Please design the soft face of a guard on the inner side of a welding robot's lower arm. No part of the robot touches it in motion. It is there for knocks from lifting slings and tools during erection and service.

It sits on a steel plate, 56 mm square with 14 mm corner radii, and should cover it. Measured from the plate's centre, two M6 cap screws stand at 13 mm to either side on one centre line. Their heads are 10 mm in diameter and rise 6 mm above the plate. They hold the plate to the arm and must come out with the soft face in place; a sling must not rub on them.

Reckon with 500 N pressed flat against it. Gear grease and oil mist reach it. Quantity: 800 a year.

Grease and oil mist point to NBR, which resists both. The pad is transfer moulded, because the mould gives the sloped sides and rounded rim in one step; a piece cut from sheet would have a sharp edge for a sling to catch.

The foot matches the plate: 56 mm square with 14 mm corners. It is glued to the plate over its whole face, since the screws pass clear of the rubber and don't hold it. The sides lean in by 3° so that the pad leaves the mould, and the upper rim is rounded to 2 mm.

Two 12 mm holes, 26 mm apart, go right through. They clear the 10 mm screw heads by 1 mm all round, so a key reaches the screws and the plate comes off with its pad.

The height is 11 mm, which sinks the 6 mm heads 5 mm below the surface. About 2,250 mm² of flat face is left, so 500 N presses with only 0.22 MPa. Rubber of around 5 MPa stiffness gives by about half a millimetre, and the heads stay well out of reach.

The model, in build123d:

```python
"""Arm pad."""

import math
from typing import NamedTuple
from build123d import *

class Side(NamedTuple):
    """A plane of a piece: the way it looks and its coordinate. Places on it are (x, y), (x, z) or (y, z)."""
    way: str
    at: float

    @property
    def sign(self):
        return 1 if self.way[0] == "+" else -1

    @property
    def normal(self):
        return Vector(*(self.sign * (axis == self.way[1]) for axis in "XYZ"))

    @property
    def back(self):
        return Side("+-"[self.sign > 0] + self.way[1], self.at)

    def up(self, height):
        return Side(self.way, self.at + self.sign * height)

    def spot(self, u=0, v=0, height=0):
        w = self.up(height).at
        return Vector({"X": (w, u, v), "Y": (u, w, v), "Z": (u, v, w)}[self.way[1]])

    def seat(self, u=0, v=0):
        return Location(Plane(self.spot(u, v), x_dir=(0, 1, 0) if self.way[1] == "X" else (1, 0, 0), z_dir=self.normal))


def grid(us, vs):
    return [(u, v) for u in us for v in vs]


def rect(u0, u1, v0, v1, r=0):
    return [(u0, v0, r), (u1, v0, r), (u1, v1, r), (u0, v1, r)]


def square(width, r=0, centre=(0, 0)):
    return rect(centre[0] - width / 2, centre[0] + width / 2, centre[1] - width / 2, centre[1] + width / 2, r)


def inset(corners, by):
    """The outline that runs so far inside this one."""
    hand = math.copysign(1, sum(a[0] * b[1] - a[1] * b[0] for a, b in zip(corners, [*corners[1:], corners[0]])))
    out = []
    for before, corner, after in zip([corners[-1], *corners], corners, [*corners[1:], corners[0]]):
        tip, radius = Vector(*corner[:2]), corner[2] if len(corner) > 2 else 0
        a, b = (tip - Vector(*before[:2])).normalized(), (Vector(*after[:2]) - tip).normalized()
        moved = tip + Vector(-a.Y - b.Y, a.X + b.X) * (hand * by / (1 + a.dot(b)))
        out.append((moved.X, moved.Y, radius and max(radius - by * math.copysign(1, hand * a.cross(b).Z), 1)))
    return out


PAD = 56
PAD_T = 11
PAD_PITCH = 26


def rounded_corners(corners):
    """Each corner (u, v, radius) of a closed outline as the start, middle and end of its arc; a sharp one as a single point."""
    out = []
    for before, corner, after in zip([corners[-1], *corners], corners, [*corners[1:], corners[0]]):
        tip, radius = Vector(*corner[:2]), corner[2] if len(corner) > 2 else 0
        a, b = (Vector(*before[:2]) - tip).normalized(), (Vector(*after[:2]) - tip).normalized()
        half = math.acos(max(-1, min(1, a.dot(b)))) / 2
        points = [tip + a * (radius / math.tan(half)), tip + (a + b).normalized() * (radius / math.sin(half) - radius),
                  tip + b * (radius / math.tan(half))] if radius else [tip]
        out.append([(p.X, p.Y) for p in points])
    return out


def wire(corners, spot):
    arcs, edges = [[spot(*p) for p in arc] for arc in rounded_corners(corners)], []
    for arc, following in zip(arcs, [*arcs[1:], arcs[0]]):
        if len(arc) == 3:
            edges.append(Edge.make_three_point_arc(*arc))
        if (arc[-1] - following[0]).length > 1e-5:
            edges.append(Edge.make_line(arc[-1], following[0]))
    return Wire(edges)


def sketch(side, corners):
    return Face(wire(corners, side.spot))


def prism(side, corners, height, draft=0, edge=0):
    """An outline drawn out from a side, with its draft and a rounded far edge."""
    if draft:
        solid = Solid.make_loft([wire(corners, side.spot), wire(inset(corners, height * math.tan(math.radians(draft))), side.up(height).spot)], ruled=True)
    else:
        solid = Solid.extrude(sketch(side, corners), side.normal * height)
    return solid.fillet(edge, solid.faces().sort_by(Axis((0, 0, 0), side.normal))[-1].edges()) if edge else solid


def pad(side, corners, height, draft=0, edge=0, mode=Mode.ADD):
    add(prism(side, corners, height, draft, edge), mode=mode)


def spun(axis, profile, centre=(0, 0)):
    """A profile of (radius, place along the axis, corner radius) turned about X, Y or Z."""
    side = Side("+" + axis, 0)
    return Solid.revolve(Face(wire(profile, lambda r, h: side.spot(centre[0] - r, centre[1], h))), 360, Axis(side.spot(*centre), side.normal))


def plug_at(side, spots, profile):
    """Solids of one profile (radius, height over the side) at each spot."""
    one = spun("Z", profile)
    return [one.moved(side.seat(*s)) for s in spots]


def bosses(side, spots, d, height, draft=0, mode=Mode.ADD):
    add(plug_at(side, spots, [(0, 0), (d / 2, 0), (d / 2 - height * math.tan(math.radians(draft)), height), (0, height)]), mode=mode)


TOP = Side("+Z", 0)
PAD_HOLES = grid((-PAD_PITCH / 2, PAD_PITCH / 2), (0,))

with BuildPart() as buffer:
    pad(TOP, square(PAD, 14), PAD_T, 3, 2)
    bosses(TOP, PAD_HOLES, 12, PAD_T, mode=Mode.SUBTRACT)

result = buffer.part
```
